- Upper of two parallel plates that hold six drone arms between them, 50 mm apart. Datum: centre, arms every 60° from +x.
- Arm screws: M4 at 131 and 190 mm out, 28.5 mm to each side of each arm's axis.
- Leg bolts: M4 at (±95.2, ±55.3) and (±95.2, ±80.7). Under each pair stands a 28 mm tube post, centred at (±105.3, ±68), that presses on the plate.
- Six M3 posts at radius 96, every 60° from 30°.
- The electronics below reach a radius of 83 mm with their plugs in and must lift out upward. A ring gasket of 99.5 to 106 mm radius seals on both faces.
- The canopy's inside is 203 mm from the centre over the arms and 182 mm between them.
- Load: 3.0 kN in plane per arm; a landing puts 47 N m into each leg's top, shared with the lower plate.
- 600 needed a year.

Two plates 50 mm apart carry the arms' moment as push and pull, so this one works in its plane. It is 2 mm 7075-T6 sheet, laser-cut. At 0.75 kN per M4 screw, bearing would be 94 MPa even without friction.

A round hatch of 88 mm radius clears the plugged-in electronics by 5 mm. It leaves a full land under the gasket, and 6.3 mm of metal inside each post hole.

Lobes run to 197 mm, 6 mm short of the canopy. Between the arms the edge is drawn back to 158 mm, since nothing needs support further out: the leg posts end at a radius of about 139 mm.

Between the two screw rows of each arm there is a 40 x 32 mm window. It leaves about 10 mm of metal beside the line of the screw holes, and the six together save about 39 g.

The part in build123d (millimetres):

```python
"""Top plate."""

import math
from build123d import *

ARM_Z = 520
ARM_ANGLES = range(0, 360, 60)
BAY_ANGLES = range(30, 360, 60)
SIDES = (1, -1)
CLEAR = {3: 3.4, 4: 4.5, 5: 5.5, 6: 6.4}
PLATE_T = 2
PLATE_GAP = 50
PLATE_TOP = PLATE_GAP / 2 + PLATE_T
PLATE_CORNER = 6
TOP_LOBE_R, TOP_LOBE_HALF, TOP_RECESS_R, TOP_RECESS_HALF = 197, 34, 158, 26
LOBE_WINDOW_R = 158
LOBE_WINDOW = (40, 32, 12)
HATCH_R = 88
POST_R = 96
ROOT_PAD_RS = (131, 190)
ROOT_SCREW_Y = 28.5
TRACK = 562
SLEEVE_OD = 35
SKID_Z = SLEEVE_OD / 2
LEG_Y = 68
SPLAY = 20
LEG_SPAN = (ARM_Z - PLATE_TOP - SKID_Z) / math.cos(math.radians(SPLAY))
LEG_TOP_X = TRACK / 2 - LEG_SPAN * math.sin(math.radians(SPLAY))
SHOE_PCD = 36


def sin(a):
    return math.sin(math.radians(a))


def cos(a):
    return math.cos(math.radians(a))


def polar(angle, r, across=0):
    return r * cos(angle) - across * sin(angle), r * sin(angle) + across * cos(angle)


def corners(x, y):
    return [(i * x, j * y) for i in SIDES for j in SIDES]


def star(lobe_r, lobe_half, recess_r, recess_half):
    """Plan of the body: a lobe over each arm and a recess between each two."""
    return [p for a in ARM_ANGLES for p in (polar(a, lobe_r, -lobe_half), polar(a, lobe_r, lobe_half), polar(a + 30, recess_r, -recess_half), polar(a + 30, recess_r, recess_half))]


ROOT_HOLES = [(r, s * ROOT_SCREW_Y) for r in ROOT_PAD_RS for s in SIDES]
ROOT_SCREWS = [polar(a, *hole) for a in ARM_ANGLES for hole in ROOT_HOLES]
POSTS = [polar(a, POST_R) for a in BAY_ANGLES]
SHOE_HOLES = [polar(a, SHOE_PCD / 2) for a in range(45, 360, 90)]
LEG_TOPS = corners(LEG_TOP_X, LEG_Y)
SHOE_SCREWS, SHOE_TIES = ([(x + u, y + v) for x, y in LEG_TOPS for u, v in SHOE_HOLES if s * u * x > 0] for s in SIDES)  # outboard and inboard

with BuildPart() as plate:
    with BuildSketch() as plan:
        Polygon(*star(TOP_LOBE_R, TOP_LOBE_HALF, TOP_RECESS_R, TOP_RECESS_HALF), align=None)
        fillet(plan.vertices(), PLATE_CORNER)
        Circle(HATCH_R, mode=Mode.SUBTRACT)
        with PolarLocations(LOBE_WINDOW_R, len(ARM_ANGLES)):
            RectangleRounded(*LOBE_WINDOW, mode=Mode.SUBTRACT)
    extrude(amount=PLATE_T)
    with Locations(*ROOT_SCREWS, *SHOE_TIES):
        Hole(CLEAR[4] / 2)
    with Locations(*POSTS):
        Hole(CLEAR[3] / 2)

result = plate.part
```
